- Two of these stand on a model excavator's steel deck and carry its boom between them. 400 a year.
- Datum: the boom's foot pin, 6 mm; X rearward, Y up.
- Lift cylinders' pin: 5 mm, at (−44, −30).
- Deck: top at Y −40, front edge at X −56. A motor stands on it from X 54.
- Across the machine, from the boom's middle: the boom's foot needs 20.5 mm, and the cylinder's eye begins at 25.5 mm.
- A hose guide sits on the cheek's top edge: saddle radius 12 mm about (5.1, 0.8), centred 70 degrees above +X, with an M3 screw at (7.3, 6.9) from outside.
- Worst load on each: 730 N at the cylinder pin and about 1,460 N at the foot pin, when oil is trapped.
- Damp sand, painted surroundings.

Between boom and cylinder eye there are 5 mm. A 4 mm plate uses them and leaves the eye 1 mm of air. At the foot pin 1,460 N on 6 x 4 mm is 61 N/mm², and at the cylinder pin 730 N on 5 x 4 mm is 37, both easy for S235.

The deck is steel, so I weld the cheek to it along a 99 mm foot. That reaches from 3 mm behind the deck's front edge to 8 mm short of the motor. The profile is laser-cut, and the pin holes are drilled in a jig, because both cheeks must line up.

The outline is a tall triangle over the foot pin with a low toe under the cylinder pin. At least 5 mm of steel stays round the foot pin's hole and 6 mm round the other. The crown is rounded to 12 mm about the guide's centre, so the saddle fits it, and the guide's M3 thread goes straight into the plate.

The part in FreeCAD (millimetres):

```python
"""Cheek. Carries the boom's foot pin, at the origin, and the lift cylinders' pin."""

import math
import FreeCAD as App
import Part
from FreeCAD import Vector

DECK_Z = 104
FOOT = (-20, 144)
LIFT_FOOT = (-64, 114)
MAIN_PIN_D = 6
PIN_D = 5
CHEEK_T = 4
CHEEK = [(-73, DECK_Z), (26, DECK_Z), (26, 110), (-15, 165, 12), (-45, 124, 10), (-73, 124, 8)]
GUIDE_ANGLE = 70
GUIDE_SCREW = 5.5


def polar(radius, degrees, centre=(0, 0)):
    return centre[0] + radius * math.cos(math.radians(degrees)), centre[1] + radius * math.sin(math.radians(degrees))


def heading(a, b):
    return math.degrees(math.atan2(b[1] - a[1], b[0] - a[0]))


def seen_from(origin, points):
    return [(p[0] - origin[0], p[1] - origin[1], *p[2:]) for p in points]


def turning(a, b, c):
    return (heading(b, c) - heading(a, b) + 180) % 360 - 180


def corner_centre(a, p, c):
    """The centre of the arc that rounds the corner p."""
    turn = turning(a, p, c)
    return polar(p[2] / math.cos(math.radians(turn / 2)), heading(a, p) + turn / 2 + math.copysign(90, turn), p)


def outline(points):
    """A face inside those (x, y) points; a third number rounds that corner."""
    corners, edges = [], []
    for k, p in enumerate(points):
        if len(p) < 3:
            corners.append([Vector(p[0], p[1], 0)])
            continue
        a, c = points[k - 1], points[(k + 1) % len(points)]
        turn = turning(a, p, c)
        back = p[2] * math.tan(math.radians(abs(turn) / 2))
        middle = polar(math.hypot(back, p[2]) - p[2], heading(a, p) + turn / 2 + math.copysign(90, turn), p)
        corner = [polar(back, heading(p, a), p), middle, polar(back, heading(p, c), p)]
        corners.append([Vector(x, y, 0) for x, y in corner])
    for k, corner in enumerate(corners):
        if len(corner) == 3:
            edges.append(Part.Arc(*corner).toShape())
        edges.append(Part.LineSegment(corner[-1], corners[(k + 1) % len(corners)][0]).toShape())
    return Part.Face(Part.Wire(edges))


CROWN_CENTRE = corner_centre(*CHEEK[2:5])


def on_crown(above):
    """The point that far over a cheek's crown, where the hose guide sits."""
    return polar(CHEEK[3][2] + above, GUIDE_ANGLE, CROWN_CENTRE)


def hole(radius, x, y):
    return Part.makeCylinder(radius, CHEEK_T + 2, Vector(x, y, -1))


lift_pin, guide_screw = seen_from(FOOT, [LIFT_FOOT, on_crown(-GUIDE_SCREW)])

cheek = outline(seen_from(FOOT, CHEEK)).extrude(Vector(0, 0, CHEEK_T))
cheek = cheek.cut(hole(MAIN_PIN_D / 2, 0, 0))
cheek = cheek.cut(hole(PIN_D / 2, *lift_pin))
cheek = cheek.cut(hole(1.5, *guide_screw))  # M3

result = cheek
Part.show(result)
```
